- Carries a track's drive wheel on a gear motor's shaft, and turns it. Two per robot, 4,000 a year.
- Distances run outward along the axle from the shaft's tip.
- Shaft: 4 mm diameter, with a flat that leaves 3.5 mm over its last 8 mm. The motor's fixed boss ends at −10 mm.
- Wheel: a hexagonal socket, 10.1 mm across flats at its floor and 8 mm deep. The floor must sit at +16 mm, to line the wheel up with its idler.
- An M4 × 12 screw holds the wheel from outside, its head seated at +18 mm.
- Torque: 0.1 N m in use, 0.3 N m when stalled, both ways. Across the axle, at +16 mm, the wheel puts about 2.5 N of weight and up to 12 N of track pull.
- Must come off with a hex key.

The wheel's socket asks for a hexagon, so the part starts as 10 mm hexagon bar in C360 brass, which turns and threads cleanly. Only the ends, the bores and one cross hole are machined.

It is 25 mm long, from the socket's floor at +16 mm to −9 mm, which leaves 1 mm to the motor's boss. The shaft's bore is 4.02 mm and 9 mm deep, and ends in a step to 3.5 mm. The shaft's tip stops on that step, so the wheel finds its line without measuring.

An M3 set screw bears on the flat, 4.5 mm from the inner end. It has 3 mm of brass to thread into, six turns.

The outer end is tapped M4 to a depth of 12.5 mm. The wheel's screw enters by 10 mm and cannot bottom before it clamps.

The model, in build123d:

```python
"""Coupling. z runs outward along the axle from its inner end, so the shaft's tip lies at z = 9."""

from build123d import *

M3 = 3
M4 = 4
TRACK_Y = 62.5  # middle of each track
HEX_AF = 10
DECK_W = 72
SHEET = 1.5
SHAFT_D = 4
SHAFT_L = 12
COUPLING_L = 25
COUPLING_THREAD = 12.5
COUPLING_CORE = 3.3
GRUB_AT = 4.5
COUPLING_Y = TRACK_Y - COUPLING_L
COUPLING_BORE_L = DECK_W / 2 - SHEET + SHAFT_L - COUPLING_Y  # the shaft's end stops on the bore's step, which lines the sprocket up with its idler
COUPLING_STEP = 3.5
UP = (Align.CENTER, Align.CENTER, Align.MIN)

with BuildPart() as coupling:
    with BuildSketch():
        RegularPolygon(HEX_AF / 2, 6, major_radius=False)
    extrude(amount=COUPLING_L)
    with BuildSketch(Plane.XZ):  # turned ends, the shaft's bore and the thread of the wheel's screw
        Polygon((SHAFT_D / 2 + 0.31, 0), (HEX_AF / 2 - 0.2, 0), (HEX_AF / 2 + 1.3, 1.5), (HEX_AF / 2 + 1.3, COUPLING_L - 1.5), (HEX_AF / 2 - 0.2, COUPLING_L), (M4 / 2, COUPLING_L),
                (M4 / 2, COUPLING_L - COUPLING_THREAD), (COUPLING_CORE / 2, COUPLING_L - COUPLING_THREAD), (COUPLING_CORE / 2, COUPLING_BORE_L + 0.7),
                (COUPLING_STEP / 2, COUPLING_BORE_L + 0.6), (COUPLING_STEP / 2, COUPLING_BORE_L), (SHAFT_D / 2 + 0.01, COUPLING_BORE_L), (SHAFT_D / 2 + 0.01, 0.3), align=None)
    revolve(axis=Axis.Z, mode=Mode.INTERSECT)
    with Locations(Location((0, 0, GRUB_AT), (-90, 0, 0))):
        Cylinder(M3 / 2, HEX_AF, align=UP, mode=Mode.SUBTRACT)

result = coupling.part
```
